A survey drone's pod needs a cross frame where its side and belly panels meet the tail panel; 50 are needed a year. Take the middle of the equipment deck's top as datum. Inside its 1 mm skins the pod is an oval here, about 135 mm wide, reaching 64 mm up and 46 mm down; from about 30 mm up the skins leave that oval and flare out into the wing. The tail panel has a flange all round that lies against the frame's aft face, and each side panel has one against the front face, from 4 to 40 mm above datum; they cover about the outer 7 mm of the frame. The belly panel has none and is bonded to the frame's edge. The deck is 3 mm thick and arrives from ahead with two tabs, 20 mm wide, centred 40 mm to each side. Below it, a support for the instrument door bears on the front face and reaches up to 4 mm below datum, 39 mm to each side; a hard landing puts an estimated 600 N through it. Cooling air must pass aft above and below the deck.

The frame backs a seam, holds the deck's end and spreads the door's load into the skins. All of that lies in one plane, so it is cut flat by laser from 3 mm phenolic laminate, which needs no tool.

Up to about 30 mm above datum the outline follows the skins at the aft face, with a gap of 0.1 mm for adhesive; higher up it keeps to the oval, and only the flanges hold it. The pod narrows aft and the edge is cut square, so at the front face the gap grows to about 1.5 mm at the sides and 0.9 mm at the belly, and the adhesive must be a gap-filling one. Two slots, 20.2 × 3.2 mm, take the deck's tabs and set its height.

Two round-ended windows, 76 × 28 mm, pass the air, one above the deck and one below. They leave about 24 mm of laminate at each side, where the door's support reaches up: 600 N over 2 × 24 × 3 mm² is only about 4 MPa of direct stress. Bending round the lower window adds far more, to an estimated 66 MPa, and has to be tested. Under this window only 7 to 9 mm remains, enough for the tail panel's flange but not for the door's load alone, so the support has to reach up beside it.

The part in build123d (millimetres):

```python
"""Rear frame. Backs the seam ahead of the pod's tail.
Drawn flat: x across the pod, y up, z forward from the aft face; the middle of the deck's top is at x = 0, y = 312. In POD, y runs aft."""

import math
from bisect import bisect
from functools import cache
from itertools import accumulate
from build123d import *

SKIN = 1.0
POD_LINER = SKIN + 0.12
FIT = 0.1  # play of a bonded slot or socket, each side
WEB = 3
THRUST_Z = 312
POD = [(y, 0, half, low, high, n, THRUST_Z) for y, half, low, high, n in [
    (-373, 27, 286, 338, 2), (-366, 42, 278, 346, 2.2), (-351, 57, 271, 353, 2.4), (-325, 74, 264, 361, 2.5), (-287, 92, 256, 370, 2.5),
    (-240, 106, 249, 378, 2.5), (-190, 115, 244, 383, 2.5), (-130, 118, 241, 384, 2.5), (-60, 113, 242, 383, 2.5), (10, 98, 249, 381, 2.5),
    (80, 72, 263, 378, 2.5), (135, 45, 280, 370, 2.4), (172, 25, 292, 344, 2.2), (184, 14, 300, 327, 2)]]
TAIL_JOINT_Y = 88
DECK_Z = 312
CABLE_SLOT_Z = 331
DECK_TABS = (40, 20)


def eased(rows, count):
    """Rows at even steps, on curves that pass through the given ones and never overshoot them."""
    steps = [math.dist(a[:5], b[:5]) for a, b in zip(rows, rows[1:])]
    rates = [[(v - u) / h for u, v in zip(a, b)] for a, b, h in zip(rows, rows[1:], steps)]
    slopes = [rates[0], *([2 * p * q / (p + q) if p * q > 0 else 0 for p, q in zip(a, b)] for a, b in zip(rates, rates[1:])), rates[-1]]
    starts, out = [0, *accumulate(steps)], []
    for i in range(count):
        run = i * starts[-1] / (count - 1)
        k = min(bisect(starts, run), len(steps)) - 1
        t, h = (run - starts[k]) / steps[k], steps[k]
        out.append([(1 + 2 * t) * (1 - t) ** 2 * a + t * (1 - t) ** 2 * h * p + t * t * (3 - 2 * t) * b + t * t * (t - 1) * h * q
                    for a, b, p, q in zip(rows[k], rows[k + 1], slopes[k], slopes[k + 1])])
    return out


def between(rows, at):
    """The row at that place, on the straight between its neighbours."""
    k = min(max(bisect([r[0] for r in rows], at), 1), len(rows) - 1)
    a, b = rows[k - 1], rows[k]
    return [u + (v - u) * (at - a[0]) / (b[0] - a[0]) for u, v in zip(a, b)]


def hull_rows(rows, wall, count):
    """Even rows of a streamlined body, or of the room inside its wall."""
    rows, out = eased(rows, count), []
    for k, (y, x, half, low, high, n, mid) in enumerate(rows):
        a, b = rows[max(k - 1, 0)], rows[min(k + 1, count - 1)]
        side, under, over = (wall * math.hypot(1, (b[i] - a[i]) / (b[0] - a[0])) for i in (2, 3, 4))
        if min(half - side, mid - low - under, high - over - mid) > 1.9:
            out.append((y, x, half - side, low + under, high - over, n, mid))
    return out


def oval(y, x, half, low, high, n, mid):
    """A section across y: n is 2 for an ellipse, 6 for nearly square."""
    points = []
    for k in range(32):
        s, c = math.sin(k * math.pi / 16), -math.cos(k * math.pi / 16)
        r = (abs(s) ** n + abs(c) ** n) ** (-1 / n)
        points.append(Vector(x + half * r * s, y, mid + r * c * (high - mid if c > 0 else mid - low)))
    return Wire([Edge.make_spline(points, periodic=True, parameters=list(range(33)))])


@cache
def pod_rows(wall):
    return hull_rows(POD, wall, 200)


def pod_row(y, wall=0):
    return between(pod_rows(wall), y)


def laid_flat(outline, plane):
    """An outline of the aircraft as a face on the cutting table."""
    face = Face(plane.to_local_coords(outline))
    return face if face.normal_at().Z > 0 else -face


def pod_outline(y):
    return laid_flat(oval(*pod_row(y, POD_LINER)), Plane.XZ.offset(-y))


def frame_slots(cable_slot, tabs, thick=WEB):
    """Slots for the deck's tabs, with play all round. This frame has no cable slots, so that list is empty."""
    with BuildSketch() as slots:
        for x, wide, high in cable_slot:
            with Locations((x, CABLE_SLOT_Z), (-x, CABLE_SLOT_Z)):
                SlotOverall(high, wide, rotation=90)
        for x, wide in tabs:
            with Locations((x, DECK_Z - WEB - FIT), (-x, DECK_Z - WEB - FIT)):
                Rectangle(wide + 2 * FIT, thick + 2 * FIT, align=(Align.CENTER, Align.MIN))
    return slots.sketch


slots = frame_slots([], [DECK_TABS])
with BuildPart() as frame:
    with BuildSketch():
        add(pod_outline(TAIL_JOINT_Y))
        with Locations((0, DECK_Z + 26), (0, DECK_Z - 23)):
            SlotOverall(76, 28, mode=Mode.SUBTRACT)
        add(slots, mode=Mode.SUBTRACT)
    extrude(amount=WEB)

result = frame.part
```
